One side of a tilting camera head, 0.83 kN in a parachute shock, hangs from this arm, which also stops the head's travel at 64 N m. From the tilt axis and the arm's inner face, the yoke plate lies 140 mm above, with its centre 37.5 mm to the left, seen from outside; there it brings three M5 screws 20 mm apart with two 4 mm pins midway between them, in a row 53 mm out and centred on the plate, and M3 screws 6 and 26 mm out, 1 mm from that centre toward the tilt axis. The idler bearing's cap goes in from outside: a 36 mm cup that needs 0.5 mm of play all round, and a 53 mm flange, seated 12 mm out, with six M4 screws on 44 mm. The cup ends 1.5 mm short of the inner face, where the head's 23.8 mm stub enters it. A 2 mm cover closes the arm's outside with eight M2.5 screws: four on 64.4 mm round the tilt axis, and two along each edge, 31.5 mm from the arm's middle line. The head turns 2 mm away, and its 8 mm pin at radius 31 reaches 9 mm into the arm and swings from -25 to +95 degrees, counted from straight down with plus away from the yoke plate's centre, and 3 more at each end, onto rubber pads 10.8 x 4 mm; the arm may be 75 mm thick, and 20 are needed a year.

The arm needs stiffness more than strength, so it is a T: a flange of 72 × 8 mm outside, where the M5 screws enter, and a web 7 mm thick toward the head, which takes the M3 screws. It leans 15 degrees to reach the offset axis.

A recess thins the flange to 2 mm between two 8 mm edges. Even there the stop's 64 N m gives only 64,000 × 36 / 161,000 = 14 MPa. 7075-T6 is milled from a block, web side first.

At the axis a round boss, 77 mm across, is hollowed from outside to leave a 12 mm floor, the cap's seat. Its 37 mm bore gives the cup its play, and the cap's screws clamp it wherever the head puts it.

The stop is an arc slot in that floor, 9.2 mm wide and 9.5 deep. Round pockets at its ends hold the pads, and the slot's metal ends lie behind them.

The model, in build123d:

```python
"""Support arm. The origin lies on the tilt axis, in the arm's inner face; y points up, and -z points out, away from the head."""

import math
from dataclasses import dataclass, replace
from build123d import *

UP, DOWN = (0, 0, 1), (0, 0, -1)
PITCH = {2.5: 0.45, 3: 0.5, 4: 0.7, 5: 0.8, 6: 1.0}
EDGE = 0.3  # lead-in chamfer
PRESS = -0.02


@dataclass(frozen=True)
class Holes:
    """Like holes: "drill", "ream" or "tap", from their mouths along `into`; head is (d,) countersunk or (d, depth) counterbored."""
    kind: str
    d: float
    mouths: list
    depth: float
    into: tuple = DOWN
    through: bool = False
    head: tuple = ()
    fine: float = 0

    @property
    def pitch(self):
        return self.fine or PITCH[self.d]

    @property
    def core(self):
        return round(self.d - self.pitch, 1 if self.d > 3 else 2) if self.kind == "tap" else round(self.d - 0.2, 1) if self.kind == "ream" else self.d

    @property
    def drilled(self):
        return self.depth + (0 if self.through or self.kind == "drill" else 2 * self.pitch if self.kind == "tap" else 0.7)

    @property
    def from_behind(self):
        """The same through holes, entered at their far ends."""
        return replace(self, mouths=[tuple(Vector(mouth) + Vector(self.into) * self.depth) for mouth in self.mouths], into=tuple(-Vector(self.into)))


def polar(r, angle):
    return (r * math.cos(math.radians(angle)), r * math.sin(math.radians(angle)))


def circle(d, count, start=0):
    return [polar(d / 2, start + k * 360 / count) for k in range(count)]


def at(points, z):
    return [(x, y, z) for x, y in points]


ARM_LEAN = 15
AXIS_DROP = 140
AXIS_X = -round(AXIS_DROP * math.tan(math.radians(ARM_LEAN)), 1)
ELEVATION_RANGE = (-25, 95)  # from straight down


def turn(point, angle):
    return polar(math.hypot(*point), math.degrees(math.atan2(point[1], point[0])) + angle)


ARM_R = 38.5
ARM_WAY = 90 - ARM_LEAN
COVER_SCREW_TOP = AXIS_DROP - 9.5
BAY_CORNER = 5.5
SUPPORT_T, FLANGE_W, FLANGE_T, FLANGE_CHAMFER, WEB_T = 57, 72, 8, 1, 7
WEB_CORNER, FLANGE_CHAMFER_S = 7.5, 30  # the web blends into the boss, and the chamfer stops short of it
BOSS_BORE_R, BOSS_WALL, RECESS_W, RECESS_S, RECESS_DEPTH, SUPPORT_SCREW_ACROSS = 35, 12, 56, (42, 122), 6, 31.5
IDLER_LIP_R = 12.5
IDLER_CUP_R = 18
IDLER_FLOAT = 0.5
IDLER_LIP_T = 1
IDLER_CAP_SCREWS, BOSS_SCREWS = circle(44, 6, 15), circle(64.4, 4, ARM_WAY + 45)
STOP_R, STOP_WAY, STOP_PIN, STOP_SLOT, STOP_DEPTH, STOP_PAD_R, STOP_PAD_T, STOP_PAST = 31, 270, 8, 9.2, 9.5, 5.4, 4, 3
STOP_SQUEEZE = 1.5  # then the pin meets the slot's metal end, which lies under the pad
STOP_PADS, STOP_ENDS = ((STOP_WAY - ELEVATION_RANGE[1] - past, STOP_WAY - ELEVATION_RANGE[0] + past) for more in (STOP_PAD_R, STOP_SQUEEZE - STOP_SLOT / 2)
                        for past in [STOP_PAST + math.degrees((STOP_PIN / 2 + more) / STOP_R)])


def along(s, across=0):
    """A point s up an arm from the elevation axis."""
    return turn((s, across), ARM_WAY)


def screws_along(across, start, count):
    """A row of screws, from start to the top of a cover."""
    run = (COVER_SCREW_TOP - along(0, across)[1]) / math.sin(math.radians(ARM_WAY))
    return [along(start + (run - start) * k / (count - 1), across) for k in range(count)]


def root(points):
    """Points of an arm's root face, given across the azimuth axis and by depth."""
    return [(x - AXIS_X, AXIS_DROP, z) for x, z in points]


INTO_ROOT = (0, -1, 0)
SUPPORT_ROOT_SCREWS, SUPPORT_ROOT_DOWELS = ([(x, FLANGE_T / 2 - SUPPORT_T) for x in xs] for xs in ((-20, 0, 20), (-10, 10)))
WEB_SCREWS = [(-1, -6), (-1, -26)]
SUPPORT_SIDE_SCREWS = [p for side in (-1, 1) for p in screws_along(side * SUPPORT_SCREW_ACROSS, 20, 3)[1:]]
SUPPORT_ARM_HOLES = {
    "outer": [Holes("tap", 2.5, at(BOSS_SCREWS + SUPPORT_SIDE_SCREWS, -SUPPORT_T), 4.7, UP), Holes("tap", 4, at(IDLER_CAP_SCREWS, -BOSS_WALL), 7.8, UP)],
    "root": [Holes("tap", 5, root(SUPPORT_ROOT_SCREWS), 8.3, INTO_ROOT), Holes("tap", 3, root(WEB_SCREWS), 5.8, INTO_ROOT),
             Holes("ream", 4 + PRESS, root(SUPPORT_ROOT_DOWELS), 6.5, INTO_ROOT)]}


def chamfered(section):
    """The corners of a section, with each chamfer as two of them."""
    points = []
    for k, (r, z, *size) in enumerate(section):
        for other in (section[k - 1], section[(k + 1) % len(section)]) if size else ():
            share = size[0] / math.dist((r, z), other[:2])
            points.append((r + (other[0] - r) * share, z + (other[1] - z) * share))
        if not size:
            points.append((r, z))
    return points


def profile(section):
    with BuildSketch(Plane.XZ) as sketch:
        Polygon(*chamfered(section), align=None)
    return sketch.sketch


def hole_shape(holes):
    r, core, past = holes.d / 2, holes.core / 2, 0.01
    if len(holes.head) == 2:
        wall = [(holes.head[0] / 2, -past), (holes.head[0] / 2, holes.head[1]), (r, holes.head[1])]
    elif holes.head or holes.kind == "ream":
        mouth = holes.head[0] / 2 if holes.head else r + EDGE
        wall = [(mouth + past, -past), (r, mouth - r)]
    else:
        wall = [(r, -past)]
    if holes.through:
        wall += [(r, holes.depth + past), (0, holes.depth + past)]
    else:
        wall += [(r, holes.depth)] + [(core, holes.depth), (core, holes.drilled)] * (core < r) + [(0, holes.drilled + 0.6 * core)]
    with BuildPart() as shape:
        revolve(profile([(0, -past), *wall]), Axis.Z)
    return shape.part


def drill(*groups):
    """Cuts groups of holes into the piece that is being built."""
    for holes in groups:
        shape = hole_shape(holes)
        add([Plane(mouth, z_dir=holes.into).location * shape for mouth in holes.mouths], mode=Mode.SUBTRACT)


def corners(sketch, outward=True):
    """The sharp corners of a sketch that point out of it, or into it."""
    found = []
    for face in sketch.faces():
        edges = face.edges()
        for vertex in face.vertices():
            spot = Vector(vertex)
            ways = [edge.tangent_at(end) * (1 - 2 * end) for edge in edges for end in (0, 1) if (edge.position_at(end) - spot).length < 1e-4]
            middle = ways[0] + ways[1]
            if middle.length > 0.05 and face.is_inside(spot + middle.normalized() * 0.05) == outward:
                found.append(vertex)
    return found


def cut(sketch, low, high):
    extrude(Pos(0, 0, low) * sketch, high - low, dir=UP, mode=Mode.SUBTRACT)


def raise_up(sketch, low, high):
    extrude(Pos(0, 0, low) * sketch, high - low, dir=UP)


def discs(points, radius):
    with BuildSketch() as sketch:
        with Locations(*points):
            Circle(radius)
    return sketch.sketch


def on_arm(s, across=0):
    return Location((*along(s, across), 0), ARM_WAY)


def support_outline(width):
    """The boss with a bar of that width, running past the root."""
    with BuildSketch() as sketch:
        Circle(ARM_R)
        with Locations(on_arm(90)):
            Rectangle(180, width)
        fillet(corners(sketch, outward=False), WEB_CORNER)
    return sketch.sketch


with BuildPart() as part:
    raise_up(support_outline(FLANGE_W), -SUPPORT_T, FLANGE_T - SUPPORT_T)
    chamfer([e for e in part.edges().group_by(Axis.Z)[0] if e.center().Y < AXIS_DROP], FLANGE_CHAMFER)
    raise_up(support_outline(WEB_T), FLANGE_T - SUPPORT_T, 0)
    for side in (-1, 1):
        start = Plane((*along(FLANGE_CHAMFER_S, side * (FLANGE_W / 2 + 1)), FLANGE_T - SUPPORT_T), x_dir=(*along(0, 1), 0), z_dir=(*along(1), 0))
        with BuildSketch(start):
            Polygon((-FLANGE_CHAMFER - 1, 0), (0, -FLANGE_CHAMFER - 1), (FLANGE_CHAMFER + 1, 0), align=None)
        extrude(amount=150, dir=start.z_dir, mode=Mode.SUBTRACT)
        with Locations(start.origin):
            Cone(0, FLANGE_CHAMFER + 1, FLANGE_CHAMFER + 1, align=(Align.CENTER, Align.CENTER, Align.MAX), mode=Mode.SUBTRACT)
    split(bisect_by=Plane.XZ.offset(-AXIS_DROP), keep=Keep.TOP)
    with BuildSketch() as hollow:
        Circle(BOSS_BORE_R)
        with Locations(*BOSS_SCREWS):
            Circle(3.1, mode=Mode.SUBTRACT)
        fillet(corners(hollow), BAY_CORNER)
    cut(hollow.sketch, -SUPPORT_T, -BOSS_WALL)
    with BuildSketch() as recess:
        with Locations(on_arm(sum(RECESS_S) / 2)):
            RectangleRounded(RECESS_S[1] - RECESS_S[0], RECESS_W, 7.5)
    cut(recess.sketch, -SUPPORT_T, RECESS_DEPTH - SUPPORT_T)
    cut(discs([(0, 0)], IDLER_CUP_R + IDLER_FLOAT), -BOSS_WALL, -IDLER_LIP_T)
    cut(discs([(0, 0)], IDLER_LIP_R), -IDLER_LIP_T, 0)
    with BuildSketch() as track:
        SlotArc(Edge.make_circle(STOP_R, start_angle=STOP_ENDS[0], end_angle=STOP_ENDS[1]), STOP_SLOT)
    cut(track.sketch, -STOP_DEPTH, 0)
    with BuildSketch() as pockets:
        SlotArc(Edge.make_circle(STOP_R, start_angle=STOP_PADS[0], end_angle=STOP_PADS[1]), STOP_SLOT)
        with Locations(*[polar(STOP_R, way) for way in STOP_PADS]):
            Circle(STOP_PAD_R - 0.1)
    cut(pockets.sketch, -STOP_PAD_T, 0)
    drill(*[holes for side in SUPPORT_ARM_HOLES.values() for holes in side])

result = part.part
```
